Stacked 70 mm long, these sheets form the magnetic core of a six-pole servo motor running at 190 Hz; 700,000 are needed a year. All measured from the axis, the core sits in an aluminium housing with a bore of 79.97 to 80.00 mm, which it must still grip at 100 °C, and surrounds a rotor of 39.8 mm diameter. An M4 set screw reaches in to a 38.7 mm radius at one place. The core holds nine coils of 74 turns of 0.63 mm wire, each spanning 60° with one side to a slot, put in by hand from the bore, and the field in the air gap peaks near 0.9 T with about 1 mWb per pole.

At 190 Hz the core must be thin, insulated sheet. M400-50A, 0.5 mm thick, is punched on a progressive die, which the volume justifies.

Nine coils have eighteen sides, hence eighteen slots. The 41 mm bore leaves a 0.6 mm gap to the rotor. Parallel teeth 3.8 mm wide carry 0.9 × 7.2 / 3.8 = 1.7 T, near saturation; wider ones would take room from the copper. The slots end at a 34 mm radius, which leaves a 6 mm yoke at 0.5 mWb / (70 × 6 mm²) = 1.2 T. Their 2 mm mouths let the wire in.

The outside is 80.12 mm, with −0.02 to +0.05 mm for die wear. That gives at least 0.10 mm of interference, more than the housing's growth takes away at 100 °C. A notch 4.2 mm wide also takes the set screw as a key, at the cost of a yoke only 4.7 mm thick there. The key stops the core from turning, but it is not the grip that is required: from 20 to 100 °C the aluminium outgrows the steel by 80 mm × 80 K × 11.4 × 10⁻⁶ / K = 0.073 mm, so a core with only 0.07 mm of interference would end 0.003 mm loose. The smallest core, at 80.10 mm, keeps at least 0.027 mm of interference at 100 °C, and the largest is 80.17 mm.

The model, in build123d:

```python
"""Stator lamination."""

from math import cos, radians, tan
from build123d import *

SHEET_T = 0.5
STATOR_D, STATOR_BORE = 80.12, 41  # shrunk into the housing, which it still grips at 100 C
SLOTS = 18
TOOTH_W, SLOT_TOP, SLOT_FLOOR, SLOT_CORNER, SLOT_MOUTH = 3.8, 21.5, 34, 1.4, 2
NOTCH_W = 4.2
NOTCH_FLOOR = 38.7


def slot_half(x, inset=0.0):
    """Half the width of the slot that lies along +x, between teeth of even width."""
    angle = radians(180 / SLOTS)
    return x * tan(angle) - (TOOTH_W / 2 + inset) / cos(angle)


def slot_section(top, inset=0.0):
    floor = SLOT_FLOOR - inset
    with BuildSketch() as slot:
        Polygon(*[(x, hand * slot_half(x, inset)) for x, hand in ((top, -1), (floor, -1), (floor, 1), (top, 1))], align=None)
        fillet(slot.vertices().group_by(Axis.X)[-1], SLOT_CORNER - inset)
    return slot.sketch


def slotted_disc(outside):
    with BuildSketch() as disc:
        Circle(outside / 2)
        Circle(STATOR_BORE / 2, mode=Mode.SUBTRACT)
        with PolarLocations(0, SLOTS):
            add(slot_section(SLOT_TOP), mode=Mode.SUBTRACT)
        with PolarLocations(SLOT_TOP, SLOTS):
            Rectangle(4, SLOT_MOUTH, mode=Mode.SUBTRACT)
    return disc.sketch


with BuildPart() as lamination:
    with BuildSketch():
        add(slotted_disc(STATOR_D))
        with Locations((STATOR_D / 2, 0)):
            Rectangle(STATOR_D - 2 * NOTCH_FLOOR, NOTCH_W, mode=Mode.SUBTRACT)
    extrude(amount=SHEET_T)

result = lamination.part
```
